Twice a turn, this piece presses a steering brush on the pool floor. It turns on a 6 mm steel shaft, once in 53 seconds. Measure along the shaft from the drive end, in mm.

- Drive: a 13-tooth pinion, module 1.25, profile shift +0.3, on a parallel shaft 28.1 away. Its teeth end at 5.9. The ratio is 13 to 32.
- Follower: a round nose of radius 8, 3.2 thick, centred at 18.5 and below the shaft. At rest its top is 13 from the axis.
- The brush meets the floor after 4.5 of travel. It must then go at least 2 further, with two unequal strokes so that the turns differ. It pushes back with up to 25 N.
- Thrust faces stand at -0.15 and 25.55.
- A bearing post stands 21.8 from the axis on the pinion's side.
- Wet, no grease, chlorine. 30,000 a year.

Wheel and cam are one acetal moulding, so no joint has to carry the torque, and acetal runs wet on steel.

The base circle is 13 mm, where the follower rests. The post allows 21.8 mm, so the large lobe reaches 21 mm and the small one 20 mm. Those strokes of 8 and 7 mm push 3.5 and 2.5 mm past the floor. The noses are blunt, with radii of 8 and 7 mm, and tangents join them to the base circle. Both nose centres then lie 13 mm off the axis, so 25 N asks for about 0.33 N m before friction.

The wheel has 32 teeth with a shift of -0.3, which cancels the pinion's and keeps the standard centre distance. It is 7.2 mm wide, so that the lobes start 1.3 mm beyond the pinion's end and can sweep past it.

The lobes are hollow, with 2.4 mm walls round a hub. The hub runs on to 25.45 mm and takes the thrust. The long 6.2 mm bore is drilled straight.

CAD program (CadQuery, mm):

```python
"""Cam."""

import math
import cadquery as cq

DRAFT = 0.6
BORE_D = 6.2
STACK_X = (-30.35, 100.55)
MODULE = 1.25
WHEEL = 32
SHIFT = 0.3
BACKLASH = 0.2
IDLER_PITCH = 14
WEB = 2.4
GEAR_HUB_D = 10
LEAD_IN = 0.4
LONG_IDLER_X = 61
CAM_X, CAM_WHEEL_WIDTH, CAM_LENGTH, CAM_BASE = LONG_IDLER_X + IDLER_PITCH, 7.2, 23, 13  # the wide wheel keeps the lobes clear of the last pinion's end
CAM_LOBES = [(21, 8), (20, 7)]
CAM_HUB_END = STACK_X[1] - CAM_X - 0.1


def tan(degrees):
    return math.tan(math.radians(degrees))


def polar(radius, degrees):
    return radius * math.cos(math.radians(degrees)), radius * math.sin(math.radians(degrees))


def spur(teeth, shift, width):
    """Involute teeth of 20 degrees, the first centred on the x axis."""
    pitch = MODULE * teeth / 2
    base, root, tip = pitch * math.cos(math.radians(20)), pitch - (1.25 - shift) * MODULE, pitch + (1 + shift) * MODULE

    def involute(radius):
        angle = math.acos(min(base / radius, 1))
        return math.tan(angle) - angle

    thick = MODULE * (math.pi / 2 + 2 * shift * tan(20)) - BACKLASH / 2
    low = max(base, root)
    middle = 0.55 * low + 0.45 * tip

    def flank(radius, side, tooth):
        return polar(radius, 360 * tooth / teeth + side * math.degrees(thick / (2 * pitch) + involute(pitch) - involute(radius)))

    outline = cq.Workplane("XY").moveTo(*flank(root, -1, 0))
    for k in range(teeth):
        if k:
            outline = outline.lineTo(*flank(root, -1, k))
        outline = (
            outline.lineTo(*flank(low, -1, k))
            .threePointArc(flank(middle, -1, k), flank(tip, -1, k))
            .lineTo(*flank(tip, 1, k))
            .threePointArc(flank(middle, 1, k), flank(low, 1, k))
            .lineTo(*flank(root, 1, k))
        )
    return outline.close().extrude(width)


def wheel(width):
    """A wheel with an even rim, web and hub."""
    rim = MODULE * (WHEEL / 2 - 1.25 - SHIFT) - WEB
    recess = (
        cq.Workplane("XZ")
        .polyline([(5.6, 0), (rim, 0), (rim - 0.3, width - WEB), (5.9, width - WEB)])
        .close()
        .revolve(360, (0, 0, 0), (0, 1, 0))
    )
    return spur(WHEEL, -SHIFT, width).cut(recess)


def cam_outline(z, inset):
    """The base circle and two opposed noses, joined by their tangents."""
    def end(reach, nose, way):
        angle = math.degrees(math.acos((CAM_BASE - nose) / (reach - nose)))
        cx, cy = polar(reach - nose, way)
        feet = [polar(CAM_BASE - inset, way + side * angle) for side in (-1, 1)]
        tips = [polar(nose - inset, way + side * angle) for side in (-1, 0, 1)]
        return feet, [(cx + x, cy + y) for x, y in tips]

    ends = [end(*lobe, way) for lobe, way in zip(CAM_LOBES, (90, 270))]
    outline = cq.Workplane("XY", origin=(0, 0, z)).moveTo(*ends[0][0][0])
    for (feet, nose), (next_feet, _), way in zip(ends, ends[::-1], (180, 0)):
        outline = (
            outline.lineTo(*nose[0])
            .threePointArc(nose[1], nose[2])
            .lineTo(*feet[1])
            .threePointArc(polar(CAM_BASE - inset, way), next_feet[0])
        )
    return outline.close().val()


draft = (CAM_LENGTH - CAM_WHEEL_WIDTH) * tan(DRAFT)
lobes = cq.Solid.makeLoft([cam_outline(CAM_WHEEL_WIDTH, 0), cam_outline(CAM_LENGTH, draft)], True)
hollow = cq.Solid.makeLoft([cam_outline(CAM_WHEEL_WIDTH + 0.8, WEB), cam_outline(CAM_LENGTH, WEB - draft)], True)
hub = (
    cq.Workplane("XY", origin=(0, 0, CAM_WHEEL_WIDTH))
    .circle((GEAR_HUB_D + 0.6) / 2)
    .extrude(CAM_HUB_END - CAM_WHEEL_WIDTH, taper=DRAFT)
)
bore = cq.Workplane("XY").circle(BORE_D / 2).extrude(CAM_HUB_END)

result = (
    wheel(CAM_WHEEL_WIDTH)
    .union(cq.Workplane(obj=lobes))
    .cut(cq.Workplane(obj=hollow))
    .union(hub)
    .cut(bore)
    .edges(cq.selectors.BoxSelector((-BORE_D / 2 - 1, -BORE_D / 2 - 1, -1), (BORE_D / 2 + 1, BORE_D / 2 + 1, 1), boundingbox=True))
    .chamfer(LEAD_IN)
)
```
